A paste extruder of about 15 kg is carried on a steel channel, and this part fixes the channel to a robot's tool flange. The flange is 200 mm across, with six M10 threads, 26 mm deep, on a 160 mm circle at 30°, 90° and so on, and a 10 mm dowel that stands out 9 mm on the same circle at 0°. The channel has a flat back 108 mm wide; it is welded on across the flange's centre and runs along the 90° line, far past the rim both ways. The tool must come off and go back on with ordinary keys while the channel stays welded. The robot measures in the nozzle's position after each change. 1,000 a year, splashed with wet paste.

The welded channel hides the threads at 90° and 270°, so I use the other four. They lie 69 mm from the middle line, and a screw head there stays about 7 mm clear of the channel's side. Four M10 screws are ample for 15 kg.

The part is a plain disc of mild steel, 205 mm across and 12 thick, cut by laser. S235 welds without preparation. With M10 x 35 screws the thickness leaves 23 mm of thread in the flange, and the dowel stays below the front face.

Only the pin hole is reamed, to 10.03 mm. A plain 10 mm is too tight for a tool that must come off: a pressed-in 10 m6 dowel measures 10.006 to 10.015 mm, so the disc could jam by up to 0.015 mm. At 10.03 mm even the thickest dowel has 0.015 mm of play, and the hole is plugged during painting to keep it. The screw holes are 12 mm, so a disc pulled slightly by welding still goes on. The cost is some play: the disc can turn about the dowel by 1 mm at the farthest screw, 155 mm away, or nearly 0.4°. That is acceptable because the nozzle is measured in afterwards. Paint follows once the channel is on.

CAD program (build123d, mm):

```python
"""Tool disc."""

import math
from collections import namedtuple
from build123d import *

STOCK = 3
LEAD_IN = 0.8
PITCH = {3: 0.5, 4: 0.7, 5: 0.8, 6: 1, 8: 1.25, 10: 1.5, 12: 1.75, 14: 2, 16: 2, 18: 2.5, 20: 2.5, 24: 3}
CLEAR = {3: 3.4, 4: 4.5, 5: 5.5, 6: 6.6, 8: 9, 10: 11, 12: 13.5, 16: 17.5, 24: 26}
KEYS = {15: (5, 5, 3), 20: (6, 6, 3.5), 24: (8, 7, 4), 30: (8, 5, 3), 32: (10, 8, 5), 45: (8, 5, 3), 50: (8, 5, 3)}  # width, height, depth in the shaft: DIN 6885, but a low key in the hollow sizes
KEY_L = 16
FLANGE_PCD = 160
WAY = {"+X": Vector(1, 0, 0), "-X": Vector(-1, 0, 0), "+Y": Vector(0, 1, 0), "-Y": Vector(0, -1, 0), "+Z": Vector(0, 0, 1), "-Z": Vector(0, 0, -1)}
CUT = Mode.SUBTRACT
Seat = namedtuple("Seat", "name spots way d height cored fit", defaults=(0, False))  # round, flat floor at each spot, open toward way
Flat = namedtuple("Flat", "name way level low high height", defaults=(STOCK,))  # a face milled between two corners
Slot = namedtuple("Slot", "name ends way d height cored", defaults=(0,))  # a seat drawn out between two spots
Holes = namedtuple("Holes", "name spots way d depth kind fine", defaults=("drill", 0))  # drill, tap or ream; way points out of the mouth; fine: a fine pitch
Keyseat = namedtuple("Keyseat", "d z length", defaults=(KEY_L,))  # on the +x side of a shaft along z
Keyway = namedtuple("Keyway", "d start end")  # on the +x side of a bore along z
Teeth = namedtuple("Teeth", "module count backlash start end", defaults=(0, 0))  # hobbed about z, with a tooth on the +x side


def point(axis, level, u=0, v=0):
    """The point at a level on an axis, u and v along the other two in the order x, y, z."""
    return Vector({"X": (level, u, v), "Y": (u, level, v), "Z": (u, v, level)}[axis[-1]])


def across(axis, level):
    return {"X": Plane.YZ.offset(level), "Y": Plane.XZ.offset(-level), "Z": Plane.XY.offset(level)}[axis[-1]]


def facing(spot, way):
    return Plane(spot, z_dir=WAY[way] if isinstance(way, str) else way)


def polar(r, angle, about=(0, 0)):
    return about[0] + r * math.cos(math.radians(angle)), about[1] + r * math.sin(math.radians(angle))


def circle_of(pcd, count, start=None, about=(0, 0)):
    start = 180 / count if start is None else start
    return [polar(pcd / 2, start + 360 * k / count, about) for k in range(count)]


def on(axis, level, spots=((0, 0),)):
    return [point(axis, level, *spot) for spot in spots]


def outline(corners, radius=0):
    """A polygon; a corner is (u, v) or (u, v, radius)."""
    with BuildSketch() as sketch:
        add(Face(Wire.make_polygon([c[:2] for c in corners])))
        for corner in corners:
            if r := corner[2] if len(corner) > 2 else radius:
                fillet(sketch.vertices().sort_by_distance((*corner[:2], 0))[0], r)
    return sketch.face()


def band_outline(circles):
    """The outline of a band drawn anticlockwise round circles (u, v, radius)."""
    normals = [math.degrees(math.atan2(b[1] - a[1], b[0] - a[0]) - math.acos((a[2] - b[2]) / math.dist(a[:2], b[:2]))) for a, b in zip(circles, circles[1:] + circles[:1])]
    edges = []
    for k, (a, b) in enumerate(zip(circles, circles[1:] + circles[:1])):
        if a[2]:
            sweep_angle = (normals[k] - normals[k - 1]) % 360
            edges.append(Edge.make_three_point_arc(*(polar(a[2], normals[k - 1] + sweep_angle * t, a) for t in (0, 0.5, 1))))
        edges.append(Edge.make_line(polar(a[2], normals[k], a), polar(b[2], normals[k], b)))
    return Face(Wire(edges))


def pad(axis, start, end, sketch, taper=0, mode=Mode.ADD):
    """Extrudes a sketch along an axis."""
    face = across(axis, start) * sketch
    way = point(axis, math.copysign(1, end - start))
    return extrude(face if face.normal_at().dot(way) > 0 else -face, amount=abs(end - start), taper=taper, mode=mode)


def block(x, y, z, radius=0, axis="Z", taper=0, mode=Mode.ADD):
    along, u, v = {"X": (x, y, z), "Y": (y, x, z), "Z": (z, x, y)}[axis]
    return pad(axis, *along, outline([(u[0], v[0]), (u[1], v[0]), (u[1], v[1]), (u[0], v[1])], radius), taper, mode)


def spun(profile, axis="Z", at=(0, 0), mode=Mode.ADD):
    """Revolves corners (diameter, level) or (diameter, level, radius) about an axis."""
    plane = facing(point(axis, 0, *at), "+" + axis)
    half = plane.location * (Plane.XZ * outline([(c[0] / 2, *c[1:]) for c in profile]))
    return revolve(half, Axis(plane.origin, plane.z_dir), mode=mode)


def key_outline(width, length, z=0):
    return band_outline([(0, z + side * (length - width) / 2, width / 2) for side in (-1, 1)])


def keyway_reach(d):
    _, height, depth = KEYS[d]
    return d / 2 + height - depth + 0.3


def pilot(holes):
    """Diameter and full depth of the drill that starts these holes."""
    if holes.kind == "tap":
        pitch = holes.fine or PITCH[holes.d]
        return round(holes.d - pitch + 0.01, 1), holes.depth + 3 * pitch
    return (round(holes.d - (0.2 if holes.d <= 13 else 0.5), 1) if holes.kind == "ream" else holes.d), holes.depth


def machine(features):
    """Cuts faces, seats, holes, keyseats and teeth from the part being built."""
    for f in features:
        if isinstance(f, Flat):
            corners = [f.low, (f.high[0], f.low[1]), f.high, (f.low[0], f.high[1])]
            pad(f.way, f.level, f.level + (f.height + 1) * int(f.way[0] + "1"), outline(corners), mode=CUT)
            continue
        if isinstance(f, Slot):
            plane = facing(f.ends[0], f.way)
            extrude(plane * band_outline([(*tuple(plane.to_local_coords(end))[:2], f.d / 2) for end in f.ends]), f.height + 0.5, dir=plane.z_dir, mode=CUT)
            continue
        if isinstance(f, Teeth):
            gaps = Face(Wire.make_circle(f.module * (f.count / 2 + 2)), [toothed(f.module, f.count, f.backlash, 0.02).outer_wire()])
            pad("Z", f.start, f.end, gaps, mode=CUT)
            continue
        if isinstance(f, Keyseat):
            width, _, depth = KEYS[f.d]
            pad("X", f.d / 2 - depth, f.d, key_outline(width, f.length, f.z), mode=CUT)
            continue
        if isinstance(f, Keyway):
            block((0, keyway_reach(f.d)), (-KEYS[f.d][0] / 2, KEYS[f.d][0] / 2), (f.start, f.end), mode=CUT)
            continue
        if isinstance(f, Seat):
            mouth = [(f.d, f.height - LEAD_IN), (f.d + 2 * LEAD_IN + 1, f.height + 0.5)] if f.fit else [(f.d, f.height + 0.5)]
            profile = [(0, 0), (f.d, 0), *mouth, (0, f.height + 0.5)]
        else:
            d, depth = pilot(f)
            sized = {"drill": [], "ream": [(f.d, -depth)], "tap": [(f.d, -f.depth), (d, -f.depth)]}[f.kind]
            profile = [(0, 1), (f.d, 1), *sized, (d, -depth), (0, -depth - 0.3 * d)]
        tool = spun(profile, mode=Mode.PRIVATE).solid()
        add([tool.moved(facing(spot, f.way).location) for spot in f.spots], mode=CUT)


def pierced(sketch, *holes):
    """A sketch with holes, given as (diameter, spots)."""
    with BuildSketch() as flat:
        add(sketch)
        for d, spots in holes:
            with Locations(*spots):
                Circle(d / 2, mode=CUT)
    return flat.face()


def disc(d):
    return Face(Wire.make_circle(d / 2))


def tooth_flank(module, teeth, backlash):
    """An involute flank of 20 degrees from root to tip, as (radius, half the tooth's angle in degrees)."""
    pitch_r = module * teeth / 2
    base_r, root_r, tip_r = pitch_r * math.cos(math.radians(20)), pitch_r - 1.25 * module, pitch_r + module
    unrolled = lambda r: math.tan(math.acos(min(base_r / r, 1))) - math.acos(min(base_r / r, 1))
    radii = [root_r + (tip_r - root_r) * k / 4 for k in range(5)]
    return [(r, math.degrees((math.pi * module / 2 - backlash) / (2 * pitch_r) + unrolled(pitch_r) - unrolled(r))) for r in radii]


def toothed(module, teeth, backlash, grown=0):
    """The outline of a gear or spline, each flank an arc through root, pitch circle and tip."""
    flank, edges = tooth_flank(module, teeth, backlash)[::2], []
    for k in range(teeth):
        rising, falling, following = ([polar(r + grown, side * a + 360 * n / teeth) for r, a in flank] for side, n in ((-1, k), (1, k), (-1, k + 1)))
        edges += [Edge.make_three_point_arc(*rising), Edge.make_line(rising[2], falling[2]), Edge.make_three_point_arc(*falling[::-1]), Edge.make_line(falling[0], following[0])]
    return Face(Wire(edges))


FLANGE_SPOTS = circle_of(FLANGE_PCD, 6)
FLANGE_PIN = (FLANGE_PCD / 2, 0)
DISC_D, DISC_T = 205, 12
RAIL_W = 108
DISC_SPOTS = [spot for spot in FLANGE_SPOTS if abs(spot[0]) > RAIL_W / 2]
DISC_CUTS = [Holes("pin", on("Z", DISC_T, [FLANGE_PIN]), "+Z", 10.03, DISC_T + 2, "ream")]  # slides off a 10 m6 dowel; keep free of paint


def tool_disc_flat():
    return pierced(disc(DISC_D), (CLEAR[10] + 1, DISC_SPOTS))


with BuildPart() as plate:
    pad("Z", 0, DISC_T, tool_disc_flat())
    machine(DISC_CUTS)

result = plate.part
```
